Kids fly this quadcopter into walls, so each rotor needs a bumper beyond its blade tips. It must push on and pull off by hand, since it comes off for folding.

Origin on the rotor axis, x outward, z = 0 at the rotor's top. The blades sweep a radius of 54.5 mm, no lower than z = -6.2. On the front arms x points 59.5° off straight ahead, on the rear arms 62° off straight back. The bumper mounts on a round pod, 18.2 mm across, between z = -22.5 and -18. The pod has two slots facing outward, 1.9 mm wide at y = ±3.45, with their floor at z = -21.35 and their ends at x = -1.25. In each flank is a notch, from z = -20.5 up to -18, whose catch face runs from (-1.3, ±9.2) to (-2.3, ±8.2). Above the pod the arm's housing goes on at the same width, with a lug on each side from z = -18 up, which starts at y = ±4.4 and stands out to a radius of 10.3 mm. The bumper should weigh little and block little air. Four per aircraft, 400,000 a year.

Polypropylene suits a bumper that must bend, recover and snap on repeatedly. It is moulded in one piece.

Two slim rails, about 2 mm wide, leave most of the downwash free. They run out under the rotor, rise past the tip and join in a bar that reaches x = 67.5, 13 mm beyond the blades. At the tip's radius the rails lie about 9 mm below the blade.

A flat wall met nose first or backwards sets the bar's width. At 59.5° off the arm's line a straight bar 19 mm wide would reach only 65.5 x cos 59.5° + 9.5 x sin 59.5° = 41 mm from the axis, so the blades would strike 13 mm before it, and 15 mm before it on the rear arms. The bar is therefore an arc of 67.5 mm outer radius that runs 45° to each side, with the rails splayed to carry its ends. At 62° it stands 67.5 x cos 17° - 54.5 = 10 mm beyond the blades. An arc of 35° would leave 67.5 x cos 27° - 54.5 = 5.6 mm, which such slim rails give up in a light hit.

The long bar adds about 0.9 g to each guard, but it lies outside the blades' circle, clear of the downwash. The lead engineer is asked to raise the aircraft's stated size from 290 x 220 to 302 x 262 mm, with the guards on.

The rails' inner ends wrap round the pod and carry barbs for the flank notches. Each end must spread by 9.1 - 8.25 = 0.85 mm to pass the pod. Over 9.3 mm of free length and 2.2 mm of thickness that is 1.5 x 2.2 x 0.85 / 9.3² = 3% strain, which polypropylene stands for a short push. The catch faces slope, so a firm pull releases them.

Two prongs fill the slots and stop the guard twisting when its bar is hit. A tapered tab with a lip gives the fingers a hold.

The model, in CadQuery:

```python
"""Guard."""

import math
import cadquery as cq

SIDES = (1, -1)  # the two sides of the arm's line, +y and -y
DRAFT = 1.0  # of walls
WALL = 1.15
POD_R = 9.1
POD_SEAM = -18
POD_BOTTOM = -22.5
POD_FLOOR = POD_BOTTOM + WALL
GUARD_TOP, GUARD_BOTTOM, GUARD_RAIL, GUARD_GAP = -18.8, -22.2, 2.2, 0.1
GUARD_UPPER = [(39, GUARD_TOP), (47, -17.2), (56, -11.2), (62.4, -4.8), (64.3, -1)]
GUARD_LOWER = [(42, GUARD_BOTTOM), (51.4, -19.6), (59.5, -13.4), (65.5, -5.3), (67.5, -1)]
GUARD_CORNER, GUARD_BAR_HIGH = (46, 48), 3.6  # where a rail's outer edge ends; it lets the bar's arc run 45° to each side
GUARD_TAB, TAB_TOP, TAB_LIP = [(9.6, 4), (16, 2.6)], -15.3, 0.6  # x, half wide
HOOK_ROOT = 7
HOOK_END = -5.4
BARB, BARB_LOW = [(-1.3, 9.2), (-2.3, 8.25), (-3.4, 8.25), (HOOK_END, 9.3)], -20.4  # catch face, land and lead-in: some 20 to 30 N pull a guard off
PRONG_Y, PRONG, PRONG_LOW, PRONG_TIP, PRONG_LEAD, YOKE = 3.45, 1.8, POD_FLOOR + 0.05, -1.2, 0.6, 1.3  # the prongs reach past the rotor's axis, against twisting
PRONG_MIDDLE = (POD_FLOOR + POD_SEAM) / 2


def lean(height, angle=DRAFT):
    return abs(height) * math.tan(math.radians(angle))


def rect(x0, x1, y0, y1):
    return [(x0, y0), (x1, y0), (x1, y1), (x0, y1)]


def shifted(points, by, closed=False):
    """A chain of points moved to its left, with mitred corners."""
    chain = [cq.Vector(*p) for p in points]
    ways = [(b - a).normalized() for a, b in zip(chain, chain[1:] + chain[:closed])]
    pairs = zip([ways[-1] if closed else ways[0], *ways], ways + [ways[-1]] * (not closed))
    return [(p.x - by * (a + b).y / (1 + a.dot(b)), p.y + by * (a + b).x / (1 + a.dot(b))) for p, (a, b) in zip(chain, pairs)]


def inset(points, by):
    area = sum(a[0] * b[1] - b[0] * a[1] for a, b in zip(points, points[1:] + points[:1]))
    return shifted(points, by if area > 0 else -by, closed=True)


def block(points, z0, z1, draft=DRAFT):
    """A plan drawn from z0 to z1, where the draft has narrowed it."""
    return (
        cq.Workplane("XY", origin=(0, 0, z0))
        .polyline(points).close()
        .workplane(offset=z1 - z0)
        .polyline(inset(points, lean(z1 - z0, draft))).close()
        .loft(ruled=True)
    )


bore, tip, top = POD_R + GUARD_GAP, GUARD_LOWER[-1], POD_SEAM - 0.05
root, front, half = bore + GUARD_RAIL, bore + YOKE, PRONG_Y + PRONG / 2
behind = cq.Plane(origin=(0, 0, 0), xDir=(-1, 0, 0), normal=(0, 1, 0))

step = lean(TAB_TOP - GUARD_BOTTOM, 0.6)
yoke = (
    cq.Workplane("XY", origin=(0, 0, GUARD_BOTTOM))
    .polyline(rect(HOOK_ROOT, front, -half, half)).close()
    .workplane(offset=TAB_TOP - GUARD_BOTTOM)
    .polyline(rect(HOOK_ROOT, front + step, step - half, half - step)).close()
    .loft(ruled=True)
)
yoke = yoke.union(block([(HOOK_ROOT, -bore - 0.5), (HOOK_ROOT + 2.4, -bore - 0.5), (front, -half), (front, half), (HOOK_ROOT + 2.4, bore + 0.5), (HOOK_ROOT, bore + 0.5)], GUARD_BOTTOM, GUARD_TOP, draft=0.6))
pod = (
    cq.Workplane(behind)
    .polyline([(0, GUARD_BOTTOM), (bore, GUARD_BOTTOM), (bore, PRONG_MIDDLE), (bore + lean(TAB_TOP - PRONG_MIDDLE, 0.6), TAB_TOP), (0, TAB_TOP)])
    .close()
    .revolve(360, (0, 0), (0, 1))
)
yoke = yoke.cut(pod)
yoke = yoke.union(block([(x, -y) for x, y in GUARD_TAB] + GUARD_TAB[::-1], TAB_TOP - 1.2, TAB_TOP))
x, lip = GUARD_TAB[1]
yoke = yoke.union(block(rect(x - 1.2, x - 0.05, 0.05 - lip, lip - 0.05), TAB_TOP, TAB_TOP + TAB_LIP, draft=15))

# the side view, swept round the rotor axis from behind
guard = (
    cq.Workplane(behind)
    .spline(GUARD_LOWER, tangents=[(1, 0), (0.4, 1)])
    .lineTo(*GUARD_UPPER[-1])
    .spline(GUARD_UPPER, tangents=[(1, 0), (0.45, 1)])
    .moveTo(*GUARD_UPPER[0])
    .lineTo(0, GUARD_TOP)
    .lineTo(0, GUARD_BOTTOM)
    .lineTo(*GUARD_LOWER[0])
    .wire()
    .revolve(360, (0, 0), (0, 1))
)
guard = guard.intersect(cq.Workplane("YZ", origin=(HOOK_END, 0, 0)).rect(150, 150).extrude(80))
flank = [(HOOK_ROOT, root), (HOOK_ROOT + 2.4, root), GUARD_CORNER]  # a rail's outer edge, which splays past the yoke
outline = [(HOOK_END - 1, root - 1.2), (-1, root), *flank[1:], (70, GUARD_CORNER[1])]
guard = guard.intersect(block(outline + [(x, -y) for x, y in outline[::-1]], GUARD_BOTTOM, 0, draft=0.6))
guard = guard.cut(block(rect(HOOK_END - 1, HOOK_ROOT + 1, -bore, bore), GUARD_BOTTOM, 0, draft=-0.6))
window = shifted(flank, -GUARD_RAIL)
window.append((70, window[-1][1]))
guard = guard.cut(block(window + [(x, -y) for x, y in window[::-1]], GUARD_BOTTOM, tip[1] - GUARD_BAR_HIGH, draft=0.6))  # between the rails and under the bar
guard = guard.union(yoke)
for s in SIDES:
    high = top - PRONG_LOW
    prong = (
        cq.Workplane("YZ", origin=(PRONG_TIP, s * PRONG_Y, PRONG_MIDDLE))
        .rect(PRONG - 2 * PRONG_LEAD, high - 2 * PRONG_LEAD)
        .workplane(offset=2 * PRONG_LEAD)
        .rect(PRONG, high)
        .workplane(offset=bore + 0.2 - PRONG_TIP - 2 * PRONG_LEAD)
        .rect(PRONG, high)
        .loft(ruled=True)
    )
    barb = [*BARB, (HOOK_END, bore + 1), (BARB[0][0], bore + 1)]
    guard = guard.union(prong).union(block([(x, s * y) for x, y in barb], BARB_LOW, top, draft=0))

result = guard
```
